- Makes two eyes out of separate points of light on a toy robot's face, and hides everything else behind the smoked visor. The lens behind it will be shaped to suit it.
- A remote's infrared receiver sits behind it and has to see through.
- Datum: the head's centre, x across, z up. The face is a sphere of R165, foremost at y = −29, z = −8.
- Between visor and lens there is room from 1.2 to 2.33 mm under that sphere.
- Window: a full oval, x = ±33.7, z = −23.6 to 24.5. The brow cuts it off above z = 22.4 for x = ±20.4, and the chin rises to z = −22.3 over x = ±7.6.
- Four visor tabs take 1.2 mm of each side edge at z = ±5 to ±9.5.
- The light comes from a box inside x = ±26, z = −13 to 17.
- A push of 30 N on the visor may reach it.
- 100,000 a year.

Visible light must stop here and infrared must pass, so the mask is moulded in a black PC grade that is clear to infrared. That saves a separate window for the receiver.

It is a curved sheet 1.05 mm thick that follows the face's sphere, with 0.05 mm to the visor and 0.03 mm to the lens. A push on the visor therefore soon rests on the lens, and the sheet hardly bends.

Each eye has 16 round holes of 2.9 mm, in columns of 1, 5, 3, 2 and 5 from the nose outward. The pitch of 3.9 by 4.2 mm leaves webs of 1.0 and 1.3 mm, enough to fill in the mould and to keep the dots apart. All holes lie inside the lit field.

The edge stays 0.1 mm inside the window, and four notches clear the visor's tabs. These also keep the mask from turning.

The part in FreeCAD (millimetres):

```python
"""Eye mask."""

import math
import FreeCAD as App
import Part
from FreeCAD import Vector

SIDES = (1, -1)
PLAY = 0.1
FACE_R, FACE_Y, FACE_Z = 165, -29, -8  # the face is part of a sphere: radius and foremost point
WINDOW = (33.7, 24.5, -23.6, 3.5)  # half width, top, bottom, fullness
CHIN_NOTCH = [(7.6, -22.3, 1), (15, -27)]
VISOR_TAB = (5, 9.5)
VISOR_TAB_T = 1.1
MASK_DEPTH = (1.25, 2.3)
EYE_COLUMNS, EYE_X, EYE_Z, EYE_PITCH, DOT_D = (1, 5, 3, 2, 5), 5, -2.7, (3.9, 4.2), 2.9  # dots in each column, from the nose out
CROWN_HALF = 20.4
BROW_Z = 22.4
BROW_R = 3.2


def both(half):
    """A symmetric outline from its +x half."""
    return half + [(-x, z) for x, z in half[::-1] if x]


def oval(half, top, bottom, full, count=14):
    """Half of a full oval (x, z), from its top to its bottom."""
    points = []
    for k in range(count + 1):
        angle = math.radians(90 - 180 * k / count)
        u, v = math.cos(angle), math.sin(angle)
        s = (abs(u) ** full + abs(v) ** full) ** (1 / full)
        points.append((round(half * u / s, 6), (top + bottom) / 2 + (top - bottom) / 2 * v / s))
    return points


def ring_curve(points):
    """A smooth closed curve. Its tangent at the first point is given, so that symmetric points give a symmetric curve."""
    way = ((points[1] - points[-1]) * 8 - (points[2] - points[-2])) * (1 / 12)
    count, ring = len(points), points + points[:1]
    # tangents of the cubic spline with one unit of parameter from point to point
    ways = [way] * (count + 1)
    for _ in range(40):
        for k in range(1, count):
            ways[k] = ((ring[k + 1] - ring[k - 1]) * 3 - ways[k - 1] - ways[k + 1]) * 0.25
    poles = [ring[0], ring[0] + way * (1 / 3)]
    for k in range(1, count):
        bend = (ring[k + 1] - ring[k]) * 3 - ways[k] * 2 - ways[k + 1]
        poles.append(ring[k] - bend * (1 / 3))
    poles += [ring[-1] - way * (1 / 3), ring[-1]]
    curve = Part.BSplineCurve()
    curve.buildFromPolesMultsKnots(
        poles,
        [4] + [1] * (count - 1) + [4],
        [float(k) for k in range(count + 1)],
        False,
        3,
    )
    return Part.Wire([curve.toShape()])


def window(inset, y0, y1):
    half, top, bottom, full = WINDOW
    points = both(oval(half - inset, top - inset, bottom + inset, full))
    return Part.Face(ring_curve([Vector(x, y0, z) for x, z in points])).extrude(Vector(0, y1 - y0, 0))


def face_ball(depth=0):
    return Part.makeSphere(FACE_R - depth, Vector(0, FACE_Y + FACE_R, FACE_Z))


def round_corners(shape, z, r):
    """Round the two corners at height z, along y."""
    edges = [e for e in shape.Edges if abs(e.CenterOfMass.z - z) < 1e-3 and abs(e.CenterOfMass.x) > 1]
    return shape.makeFillet(r, edges)


def brow(y0, y1, grow=0):
    """The crown as seen from the front, drawn along y."""
    half, z = CROWN_HALF + grow, BROW_Z - grow
    crown = Part.makeBox(2 * half, y1 - y0, 45 + grow - z, Vector(-half, y0, z))
    return round_corners(crown, z, BROW_R + grow)


def chin(y0, y1, grow=0):
    """The notch at the chin, drawn along y."""
    (x0, z0, r), (x1, z1) = CHIN_NOTCH
    slope = math.atan2(z0 - z1, x1 - x0)
    top = (x0 + grow * math.tan(slope / 2), z0 + grow)
    foot = (x1 + grow * math.sin(slope), z1 + grow * math.cos(slope))
    points = [Vector(x, y0, z) for x, z in both([top, foot])]
    notch = Part.Face(Part.makePolygon(points + points[:1])).extrude(Vector(0, y1 - y0, 0))
    return round_corners(notch, z0 + grow, r + grow)


def pane(inset):
    """The face's window, between brow and chin, drawn along y."""
    return window(inset, -35, -19.5).cut(brow(-36, -19, inset)).cut(chin(-36, -19, inset))


def eye_dots():
    return [
        (side * (EYE_X + column * EYE_PITCH[0]), EYE_Z + row * EYE_PITCH[1])
        for side in SIDES
        for column, dots in enumerate(EYE_COLUMNS)
        for row in range(dots)
    ]


def visor_tabs(grow=0):
    """The strips at the sides of the window in which the visor's four tabs lie, drawn along y."""
    half = WINDOW[0] + 2 + grow
    low, high = VISOR_TAB[0] - grow, VISOR_TAB[1] + grow
    inner = window(VISOR_TAB_T + PLAY + grow, -31, -19)
    return [
        Part.makeBox(2 * half, 10, high - low, Vector(-half, -30, z)).cut(inner)
        for z in (low, -high)
    ]


mask = pane(PLAY)
for strip in visor_tabs(PLAY):
    mask = mask.cut(strip)
mask = mask.common(face_ball(MASK_DEPTH[0]))
mask = mask.cut(face_ball(MASK_DEPTH[1]))
mask = mask.cut([Part.makeCylinder(DOT_D / 2, 10, Vector(x, -30, z), Vector(0, 1, 0)) for x, z in eye_dots()])

result = mask
Part.show(result)
```
